- Hinge pin for the flap that feels whether a pallet is fully on a driverless truck's forks.
- It passes through four sheet-steel ears, 2 thick, with holes of 6.2 in line. The outer pair's outside faces are 180 apart.
- The flap must swing freely by a few degrees at each pallet, some hundred times a day.
- Load across the pin: about 100 N, shared by both sides.
- It must stay in place under vibration, and come out with hand tools when the flap is changed.
- Dry indoor air, no lubrication. 300 a year.

The pin has to turn freely without grease, so rust would be its main trouble. Stainless 303 avoids that and turns well. The load is small: 50 N a side on a 6 mm section.

Bright rod of 6 runs in the 6.2 holes as bought, and only its ends are turned. Each gets a groove 5 in diameter and 0.8 wide, for a standard 0.7 retaining clip that pushes on and levers off.

The grooves' inner edges are 180.6 apart, and each clip can shift 0.1 outward in its groove, so the clips leave the ears 0.8 of end play. Beyond each groove stand 2.5 of rod, including a 0.5 chamfer that leads the pin through four holes. Both ends are alike, so it goes in from either side. It is 187.2 long.

The model, in build123d:

```python
"""Flap pin."""

from build123d import *

FLAP_HALF = 90
FLAP_PIN_D = 6
FLAP_CLIP = (5, 11, 0.7)  # DIN 6799: groove, outside, thickness


def polygon(corners):
    """A face through corners (u, v); a third number rounds the corner."""
    with BuildSketch(mode=Mode.PRIVATE) as sketch:
        Polygon(*[c[:2] for c in corners], align=None)
        for corner in corners:
            if len(corner) > 2 and corner[2]:
                fillet(sketch.vertices().sort_by_distance(corner[:2])[0], corner[2])
    return sketch.sketch.face()


def turned(profile, plane=Plane.XY, mode=Mode.ADD):
    """A profile of (radius, height), turned about the plane's normal."""
    revolve(plane * (Plane.XZ * polygon(profile)), Axis(plane.origin, plane.z_dir), mode=mode)


FLAP_PIN_GRIP = 2 * FLAP_HALF + 0.6

groove, _, clip = FLAP_CLIP
r, grip = FLAP_PIN_D / 2, FLAP_PIN_GRIP / 2
lip = grip + clip + 0.1
end = [(r, grip), (groove / 2, grip), (groove / 2, lip), (r, lip), (r, lip + 2), (r - 0.5, lip + 2.5), (0, lip + 2.5)]
with BuildPart() as pin:
    turned(end + [(r, -z) for r, z in reversed(end)])

result = pin.part
```
